Workpieces on a waterjet table lie on upright slats, which the jet slowly cuts to pieces. A slat stands across four parallel 8 mm plates at 336 and 1008 each side of its middle. Each plate has a slot 3.6 wide, open at the top, with its floor 90 below the work level; the slots lean slightly, in turn, and so grip the slat. There is 1040 of room from the middle to each end. At 50 mm pitch a slat carries 50 kg per metre. It must lift out by hand and must not creep lengthwise. A year's machines take 2040, before spares.

This is a consumable, so it should be cheap to cut and quick to swap: a plain strip of 3 mm S235, laser-cut, with its edges broken for the hands that lift it.

3 mm leaves 0.6 of play in the slot, which the leaning slots take up. Height is 100. Over the 672 between plates, 0.49 N/mm gives 28 N m and under 6 MPa, so nearly all of that height is there to be cut away before the slat gets weak.

Four notches in the lower edge, 9 wide and 10 deep, drop over the 8 mm plates. The slat then sits 90 above the slot floor, at work level, and can shift only 1 mm lengthwise. At 2076 long it leaves 2 mm free at each end. The notches are symmetrical, so a slat can be turned end for end when one half is worn. It weighs under 5 kg.

The model, in CadQuery:

```python
"""Slat, about its middle, with its lower edge at z = 0. The work level is at z = 100, and the slot floors are at z = 10."""

import cadquery as cq

CARRIER_THICK = 8
SLAT_HIGH = 100
SLAT_THICK = 3
SLAT_LONG = 2076
NOTCH_COUNT = 4
NOTCH_PITCH = 672
NOTCH_DEEP = 10

notches = (
    cq.Workplane("XY")
    .rarray(NOTCH_PITCH, 1, NOTCH_COUNT, 1)
    .rect(CARRIER_THICK + 1, SLAT_THICK)
    .extrude(NOTCH_DEEP)
)

result = (
    cq.Workplane("XY")
    .box(SLAT_LONG, SLAT_THICK, SLAT_HIGH, centered=(True, True, False))
    .cut(notches)
)
```
